Needed: 10,000 a year of the plate that closes the back of a servo motor and carries its rear bearing and encoder. Take the housing's rear end as datum. The housing, 130 mm across its flats, has a 122 H6 bore and four M5 threads on a 136 mm circle at 59 degrees. A rebate in the bore's mouth, 1.15 mm wide and 2 mm deep, holds an O-ring of 1.5 mm cord. The stator's connection board is 114.6 mm across, and its wire ends reach 2.9 mm behind the datum. A 20 × 47 × 14 bearing lies from 2 mm inside the datum to 12 mm behind it and must be free to slide; a wave washer behind it works at 2.2 mm with 90 N. The encoder's two feet sit 17.5 mm behind the datum on M3 screws 62 mm apart, level, and its 48 mm body starts at 20 mm. A gasketed cover with four M4 screws on a 102 mm circle at 45 degrees lands at 14 mm. The shaft there is 16 mm thick. The bearing load is 403 N across, and the joint must keep out coolant.

The bearing load is light, so the plate can be thin; die-cast A380 suits the hollow shape and the number.

The wall behind the stator space is dished to about 3.5 mm, with local bosses where the M4 and M3 threads need depth. The bearing seat is turned to 47.02 mm, which lets the outer ring slide as the shaft warms. Its floor lies 16.2 mm behind the ring's front face: 14 mm of bearing and 2.2 mm of washer.

The register reaches 4 mm into the housing and is turned from the same side as the bearing seat, which keeps the two concentric. It squeezes the housing's O-ring from 1.5 to 1.17 mm, by 22%, and the land round it shuts the rebate. On the back, a 125 mm platform is faced flat for the cover's gasket, and the encoder's pads stand 3.5 mm above it. The corners are cored out between the sealing land and the rim, beside each M5 screw, to save metal and avoid thick spots.

CAD program (CadQuery, mm):

```python
"""Rear shield. z runs back along the shaft from the motor's front flange face, so the datum, the housing's rear end, lies at z = 114; y is up, and x points right as seen from behind."""

import math
import cadquery as cq

FLANGE = 130  # across the flats; the motor's four mounting bolts pass the corners on a 145 circle
FLANGE_T = 14
TIE_CIRCLE = 136  # the M5 screws of both shields
TIE_ANGLE = 59
TIE_HOLE = 5.6
STOCK = 0.5  # left on cast faces that are machined
DRAFT = 1.5
REAR_BEARING = (20, 47, 14)  # 6204, sealed
REAR_BEARING_Z = 112
WAVE_WASHER = (46.6, 39.2, 0.6, 2.2)  # outside, inside, sheet, working height
HOUSING_L = 100
HOUSING_END = FLANGE_T + HOUSING_L
FLAT_W = 84
REAR_REGISTER = 122  # also the stator's seat
REGISTER_L = 4
REGISTER_PLAY = 0.03  # at the least: the bores are H6 and the registers h6
REAR_T = 10
REAR_FACE = HOUSING_END + REAR_T
PLATFORM_D = 125
PLATFORM_Z = 128
REAR_HUB_Z = 111
REAR_FLOOR = REAR_BEARING_Z + REAR_BEARING[2] + WAVE_WASHER[3]
REAR_HOLE = 34
ENCODER_SEAT = 131.5
ENCODER_PITCH = 62
COVER_CIRCLE = 102


def polar(r, angle):
    return (r * math.cos(math.radians(angle)), r * math.sin(math.radians(angle)))


def slope(angle):
    return math.tan(math.radians(angle))


def outline(points):
    """A closed outline through (u, v) or (u, v, corner radius)."""
    flat = [p[:2] for p in points]
    sketch = cq.Sketch().polygon([*flat, flat[0]])
    for u, v, radius in (p for p in points if len(p) == 3):
        sketch = sketch.reset().vertices(cq.selectors.NearestToPointSelector((u, v, 0))).fillet(radius)
    return sketch.reset()


def turned(points):
    """A half section, given as (radius, z), revolved about z."""
    return cq.Workplane("XZ").placeSketch(outline(points)).revolve(360, (0, 0, 0), (0, 1, 0))


def level(z):
    return cq.Workplane("XY", origin=(0, 0, z))


def tapped(places, z, d, thread, drilled):
    """The metal that drill and tap take downward from z: a thread at its major diameter and the tap hole below."""
    core = (d - PITCH[d]) / 2
    hole = turned([(0, 0), (d / 2, 0), (d / 2, -thread), (core, -thread), (core, -drilled), (0, -drilled - core * slope(20))]).val()
    return level(z).pushPoints(places).eachpoint(lambda loc: hole.moved(loc), True)


PITCH = {3: 0.5, 4: 0.7, 5: 0.8, 6: 1}
TIE_PLACES = [polar(TIE_CIRCLE / 2, TIE_ANGLE + 90 * k) for k in range(4)]
COVER_PLACES = [polar(COVER_CIRCLE / 2, 45 + 90 * k) for k in range(4)]
ENCODER_PLACES = [(-ENCODER_PITCH / 2, 0), (ENCODER_PITCH / 2, 0)]


def body_outline():
    """Four flats with the corners between them relieved, to let the mounting bolts by."""
    return (
        cq.Sketch()
        .circle(FLANGE / 2 - 0.1)
        .rect(FLAT_W, FLANGE)
        .rect(FLANGE, FLAT_W)
        .clean()
        .vertices()
        .fillet(1.2)
        .reset()
    )


def rear_corners(z):
    """Core out one corner of the shield between its rim and the land that seals, on both sides of the screw."""
    land, rim, screw_wall = REAR_REGISTER / 2 + 2.6, FLANGE / 2 - 1.9, 5.4
    start, x = polar(land, 18.3), TIE_PLACES[0][0] - screw_wall
    long = [(*start, 1), (rim, start[1], 1), (rim, FLAT_W / 2 - 2, 1), (*polar(land, 39), 1), (*polar(land, 28.5), 30)]
    short = [(*start[::-1], 1), (x, math.sqrt(land ** 2 - x ** 2), 1), (x, rim, 1), (start[1], rim, 1)]
    return level(z).placeSketch(outline(long), outline(short)).extrude(6, taper=3)


def rear_shield_casting():
    parting, low = HOUSING_END - STOCK, HOUSING_END - REGISTER_L - STOCK
    register, bore, top = REAR_REGISTER / 2 + STOCK, REAR_BEARING[1] / 2 - STOCK, PLATFORM_Z + STOCK
    floor, seat = PLATFORM_Z - 3.5, ENCODER_SEAT + STOCK
    # register, dished wall and bearing hub
    outside = turned([(0, low), (register, low), (register + 0.3, parting + 1), (PLATFORM_D / 2, REAR_FACE), (PLATFORM_D / 2 - 0.4, top),
                      (28.3, top), (28, seat), (0, seat)])
    inside = turned([(0, low), (59, low), (58.3, floor, 2), (28.7, floor, 2), (28, REAR_HUB_Z - 0.3), (bore + 0.2, REAR_HUB_Z - 0.3), (bore - 0.5, REAR_FLOOR - STOCK),
                     (REAR_HOLE / 2 + 0.3, REAR_FLOOR - STOCK), (REAR_HOLE / 2, seat), (0, seat)])
    shield = (
        level(parting)
        .placeSketch(body_outline())
        .extrude(REAR_FACE - parting, taper=DRAFT)
        .union(outside)
        .cut(inside)
        .union(level(floor + 1).pushPoints(COVER_PLACES).circle(9.5 / 2).extrude(-7, taper=3))
        .union(level(floor + 1).pushPoints(ENCODER_PLACES).circle(9 / 2).extrude(-4, taper=3))
        .union(level(floor + 1).pushPoints(ENCODER_PLACES).circle(9 / 2).extrude(seat - floor - 1, taper=3))
        .cut(level(REAR_FACE).pushPoints(TIE_PLACES).circle(TIE_HOLE / 2).extrude(parting - REAR_FACE, taper=-2))
    )
    pockets = rear_corners(parting)
    for k in range(4):
        shield = shield.cut(pockets.rotate((0, 0, 0), (0, 0, 1), 90 * k))
    return shield


REAR_SHIELD_REGISTER = [(82, HOUSING_END), ((REAR_REGISTER - REGISTER_PLAY) / 2, HOUSING_END), ((REAR_REGISTER - REGISTER_PLAY) / 2, HOUSING_END - REGISTER_L + 0.8),
                        (REAR_REGISTER / 2 - 0.4, HOUSING_END - REGISTER_L), (50, HOUSING_END - REGISTER_L)]
REAR_SHIELD_BORE = [(32, REAR_HUB_Z), (REAR_BEARING[1] / 2 + 0.5, REAR_HUB_Z), (REAR_BEARING[1] / 2 + 0.01, REAR_HUB_Z + 0.8), (REAR_BEARING[1] / 2 + 0.01, REAR_FLOOR), (REAR_HOLE / 2 - 1, REAR_FLOOR)]
REAR_SHIELD_BACK = [(PLATFORM_D / 2, PLATFORM_Z - 0.8), (PLATFORM_D / 2 - 0.8, PLATFORM_Z), (38, PLATFORM_Z), (38, ENCODER_SEAT), (REAR_HOLE / 2 - 1, ENCODER_SEAT)]
COVER_THREAD, ENCODER_THREAD = (6.2, 7.5), (5.5, 7)  # tapped and drilled depth

result = (
    rear_shield_casting()
    .cut(turned([*REAR_SHIELD_REGISTER, *REAR_SHIELD_BORE, (0, REAR_FLOOR), (0, 100), (82, 100)]))
    .cut(turned([*REAR_SHIELD_BACK, (0, ENCODER_SEAT), (0, 140), (64, 140)]))
    .cut(tapped(COVER_PLACES, PLATFORM_Z, 4, *COVER_THREAD))
    .cut(tapped(ENCODER_PLACES, ENCODER_SEAT, 3, *ENCODER_THREAD))
)
```
